One of the four posts of an overhead gantry also carries its electrical and air supply. It stands on a base plate whose top is 50 mm above the floor and ends under a flange at 3200 mm. It takes up to 10 kN downward and, when the carriage overruns, 3.65 kN sideways, which acts 420 mm above its top. Heights from the post's foot, all M5: on the outer face a terminal box centred at 1650 (holes 120 x 310), an earth lug at 1330, 44 right of centre as seen from outside, and cable clamps at 2300 and 2850 (holes 108 apart). On the right side face, seen from outside, are an air unit at 1450 and a stop button at 1150, each with holes 40 apart. To the left side face the portal's low cross beam, 200 x 200, is welded, centred at 3025. Dry hall; four a year.

The sideways push decides the section. As a cantilever, 3.65 kN x 3.57 m is 13 kN m. A square tube 200 x 200 x 5 in S235 has a section modulus of about 241 cm³, so it sees 54 N/mm², and the 10 kN adds under 3. A closed tube is equally stiff both ways and gives flat faces for the supply units.

It is sawn to 3150 mm, which fills the space between base plate and flange. The thirteen fixing holes are tapped M5 straight into the wall. Five millimetres give six turns of thread, enough for boxes and clamps that weigh a few kilos, and no nut has to be reached inside a closed tube. The post is painted with its portal after welding, with the threads plugged and the spot under the earth lug masked: the lug must sit on bare steel, since paint there can leave the frame without its earth.

The model, in FreeCAD:

```python
"""Service post."""

import FreeCAD as App
import Part
from FreeCAD import Vector


def grid(xs, ys):
    return [(x, y) for x in xs for y in ys]


def row(middle, pitch, count):
    return [middle + (k - (count - 1) / 2) * pitch for k in range(count)]


def square(centre, dx, dy):
    return grid(row(centre[0], dx, 2), row(centre[1], dy, 2))


CELL = 40
HEAVY_T = 20
POST = dict(w=200, h=200, wall=5, r=10)
SPLIT_Z = 3212
FLANGE = dict(t=12)
GROUT = 30  # the gap under each base plate is grouted after levelling; the grout is left out with the floor
POST_Z = GROUT + HEAVY_T
POST_L = SPLIT_Z - FLANGE["t"] - POST_Z
SERVICE_Z = dict(stop=1200, earth=1380, air=1500, box=1700, cleats=(2350, 2900))
SERVICE_HOLES, EARTH_HOLE = grid(row(0, CELL, 2), [0]), (44, 0)
CLEAT = dict(holes=grid(row(0, 108, 2), [0]))
SUPPLY = dict(fixing=square((0, 0), 120, 310))
X, Y, Z = Vector(1, 0, 0), Vector(0, 1, 0), Vector(0, 0, 1)


def holes(points, d, depth, out=Z):
    """Holes into the face that looks along out."""
    return [Part.makeCylinder(d / 2, depth, p, out * -1) for p in points]


def rounded_bar(w, h, r, length):
    bar = Part.makeBox(w, h, length, Vector(-w / 2, -h / 2, 0))
    return bar.makeFillet(r, [e for e in bar.Edges if e.BoundBox.ZLength > length / 2])


def make_post():
    w, h, wall, r = POST["w"], POST["h"], POST["wall"], POST["r"]
    outer = rounded_bar(w, h, r, POST_L)
    inner = rounded_bar(w - 2 * wall, h - 2 * wall, r - wall, POST_L)
    return outer.cut(inner)


def on_post(out, z, points):
    origin = out * (POST["w"] / 2) + Z * (z - POST_Z)
    x_dir = Z.cross(out)
    return [origin + x_dir * x + Z * y for x, y in points]


SERVICE_SEATS = [(Y, SERVICE_Z["box"], SUPPLY["fixing"]), (Y, SERVICE_Z["earth"], [EARTH_HOLE]),
                 *[(Y, z, CLEAT["holes"]) for z in SERVICE_Z["cleats"]],
                 (X * -1, SERVICE_Z["air"], SERVICE_HOLES), (X * -1, SERVICE_Z["stop"], SERVICE_HOLES)]
POST_TAPS = [(out, on_post(out, z, points)) for out, z, points in SERVICE_SEATS]

post = make_post()
for out, points in POST_TAPS:
    post = post.cut(holes(points, 5, POST["wall"], out))

result = post
Part.show(result)
```
